An inverter's chokes sit in finned aluminium troughs, open at both ends. Each end needs a closure that keeps liquid resin in while it is poured, and then stays on in outdoor air. That makes 300,000 a year.

Take the middle of the trough's mouth as datum, with y running down into the trough as it stands for pouring. The hollow is 76 mm wide, with a round bottom that is flattened at y = 80.7. The wall's outside is 82 mm wide and ends in a radius of 41 about y = 44. Resin fills it up to y = 4.5. Each end has M3 threads 8 mm deep at x ±43.5, y 4.5 and at x ±30, y 74.

Later the mouth is screwed against a flat sheet, which the closure must not hold off. Cooling air passes lengthwise between the fins outside the wall, so keep those gaps open. A heat sink ends 11 mm from the trough's lower end.

Only a shallow pool of resin, 76 mm deep, presses on this plate, so flat 1.5 mm sheet is enough. It is 5052 aluminium, pierced and blanked in one stroke and tumbled; the alloy stands outdoor air uncoated.

The outline follows the outside of the trough's wall. That gives 3 mm of overlap at the sides to hold the resin, and leaves the gaps between the fins open. Only small lugs round the screws reach further: an 8 mm wide strip, 95 mm long, at the mouth, and two lobes of 4.5 mm radius lower down.

The upper edge stops 0.5 mm short of the mouth, so the trough still seats on its sheet, yet it stands 4 mm above the resin.

Four 3.4 mm holes clear M3 screws. An 8 mm screw puts 6.5 mm into the 8 mm threads. Since the plate is flat and symmetrical, one piece fits either end, either way round.

CAD program (CadQuery, mm):

```python
"""Shell end plate."""

from math import cos, radians, sin
import cadquery as cq

CLEAR = {3: 3.4, 4: 4.5, 5: 5.5, 8: 9}  # clearance holes by thread
SHELL_BORE = 76
SHELL_WALL = 3
SHELL_AXIS = 44
SHELL_FLANGE = 8
SHELL_BOSS_R = 42.5
END_T = 1.5
END_SCREWS = [(s * u, v) for u, v in ((43.5, SHELL_FLANGE / 2 + 0.5), (SHELL_BOSS_R * cos(radians(45)), SHELL_AXIS + SHELL_BOSS_R * sin(radians(45)))) for s in (-1, 1)]


def trough(width, start=0):
    """A round-bottomed outline about the chokes' axis, from y = start."""
    return (
        cq.Workplane("XY")
        .moveTo(-width / 2, start)
        .lineTo(width / 2, start)
        .lineTo(width / 2, SHELL_AXIS)
        .threePointArc((0, SHELL_AXIS + width / 2), (-width / 2, SHELL_AXIS))
        .close()
    )


body = trough(SHELL_BORE + 2 * SHELL_WALL, 0.5).extrude(END_T / 2, both=True)
flange = (
    cq.Workplane("XY")
    .center(0, END_SCREWS[0][1])
    .slot2D(2 * END_SCREWS[1][0] + 8, 8)
    .extrude(END_T / 2, both=True)
)
bosses = (
    cq.Workplane("XY")
    .pushPoints(END_SCREWS[2:])
    .circle(4.5)
    .extrude(END_T / 2, both=True)
)
plate = (
    body.union(flange)
    .union(bosses)
    .faces(">Z")
    .workplane(origin=(0, 0, 0))
    .pushPoints(END_SCREWS)
    .hole(CLEAR[3])
)

result = plate
```
